Three pull rods raise and lower the blades of an outdoor disconnector, and a pin at each end of each rod, 9,000 a year, hinges it to a crank below or to a live blade above. At both ends the rod's eye, 11.2 mm thick with an 8 mm hole, sits between two bars 4.76 mm thick whose inner faces are 12 mm apart; their holes are 8 mm in the blades and 8.3 mm in the cranks. If one blade sticks, a 400 N pull on the 320 mm hand lever acts on a single rod at a crank arm of 70 mm, which makes 1.8 kN; the pins stay in rain for the breaker's life and must not work out.

Rust would seize a hinge that stands outdoors and seldom moves, so the pin is stainless. At 9,000 a year it is cold-headed, and only the cross hole is drilled.

The 7.85 mm shank turns freely in the 8 mm holes. Under 1.8 kN, each side takes 0.9 kN on 48 mm²: 19 MPa in shear. Bending is the harder case. The bars' middles are 16.8 mm apart and the eye nearly fills the space between, so the moment is about 5.1 N·m; on 47.5 mm³ that is 107 MPa.

The head, 13 mm across and 3 mm thick, stops on one bar. On the other side come a 1.6 mm washer and a 2 mm split pin, which can't shake loose as a nut might. Its hole is 25 mm from the head, which leaves 0.9 mm of play beyond bars and washer, and it lies outside the loaded length. Another 2.5 mm of pin stands beyond it.

The play has to be so large. A standard washer may be 0.2 mm thicker, paint on the cranks adds about 0.2 mm and the two plates may add 0.4 mm: 0.8 mm in all. A hole 24.2 mm from the head would leave only 0.1 mm of play and the 0.2 mm by which the split pin is thinner than its hole, and on some cranks it would be 0.5 mm short of going in. The shank ends at 28.5 mm, since the front crank's pin swings past an arm of the frame: 1.8 mm is left between them, of which the shaft's end play can take 0.6 mm.

The split pin is stainless too. One of zinc-plated mild steel would rust through in the rain within the breaker's life and let the pin work out, and a blade could then stay closed while the lever shows open.

The model, in CadQuery:

```python
"""Rod pin."""

import cadquery as cq

T5 = 4.76
TONGUE_T = 12

BLADE_Y = TONGUE_T / 2 + T5  # outer faces of a pair of blades or cranks
ROD_PIN_D, SPLIT_PIN_AT = 7.85, 2 * BLADE_Y + 3.5  # washer 1.6, play 0.9, half the hole

pin = (
    cq.Workplane("XY", origin=(0, 0, -3))
    .circle(13 / 2)
    .extrude(3)
    .faces(">Z")
    .workplane()
    .circle(ROD_PIN_D / 2)
    .extrude(SPLIT_PIN_AT + 3.5)  # the front crank's pin has to clear the frame's arm
    .faces("<Z or >Z")
    .edges()
    .chamfer(0.5)
)
# For a stainless split pin of 2
split_pin_hole = (
    cq.Workplane("YZ", origin=(0, 0, SPLIT_PIN_AT))
    .circle(1)
    .extrude(ROD_PIN_D, both=True)
)

result = pin.cut(split_pin_hole)
```
